A capacitor pack stands in an earthed steel case full of oil. This part insulates the pack from the case's floor and two broad walls; other boards cover the ends.

- Case inside: 117 mm wide and 249 mm long, with a 2.5 mm radius at one lower corner.
- Pack: 244.5 mm long. Live copper strips run up one side, with their outer faces 55.3 mm from the centreline, to 202 mm above the case floor.
- The lid's underside is 252 mm above the floor. It is welded in with the pack in place, so keep 15 mm away from it.
- It has to withstand 3 kV to the case for a minute, in oil at up to 55 °C.
- Pack and insulation slide into the case together.
- 600 a year.

One sheet folded into a U has no joint where the live strips come closest to steel. Pressboard soaks up the oil and insulates with it, and a steel-rule die cuts the blank; it is folded damp so that it doesn't crack.

At 2 mm thick and 116.2 mm over the outside, it leaves 0.4 mm a side to slide in the case and 0.8 mm beside the live strips. The inner bend radius is 3 mm, which makes 5 mm outside, so it clears the case's 2.5 mm corner.

The walls are 235 mm high. That is 33 mm above the top of the strips, for creepage, and 17 mm below the hot lid. The length matches the pack's 244.5 mm.

The model, in FreeCAD:

```python
"""Liner. Folded round the pack from below and slid into the case with it; the end boards close its ends."""

import FreeCAD as App
import Part
from FreeCAD import Vector

ELEMENT_T = 18
IN_GROUP = 4
BOARD_T = 3
END_BOARD_T = 9
SEPARATOR_T = 0.5
ELEMENT_PITCH = ELEMENT_T + SEPARATOR_T
GROUP_L = IN_GROUP * ELEMENT_PITCH - SEPARATOR_T
GROUP_PITCH = GROUP_L + BOARD_T
STACK_L = 3 * GROUP_PITCH - BOARD_T
PACK_L = STACK_L + 2 * END_BOARD_T
LINER_W, LINER_H, LINER_T, LINER_R = 116.2, 235, 2, 3


def block(w, z, r):
    """Block of width w from height z to the top of the liner, its two long lower edges rounded."""
    box = Part.makeBox(w, PACK_L, LINER_H - z, Vector(-w / 2, -PACK_L / 2, z))
    edges = [e for e in box.Edges
             if abs(e.CenterOfMass.z - z) < 0.01 and abs(abs(e.CenterOfMass.x) - w / 2) < 0.01]
    return box.makeFillet(r, edges)


outside = block(LINER_W, 0, LINER_R + LINER_T)
inside = block(LINER_W - 2 * LINER_T, LINER_T, LINER_R)

result = outside.cut(inside)
Part.show(result)
```
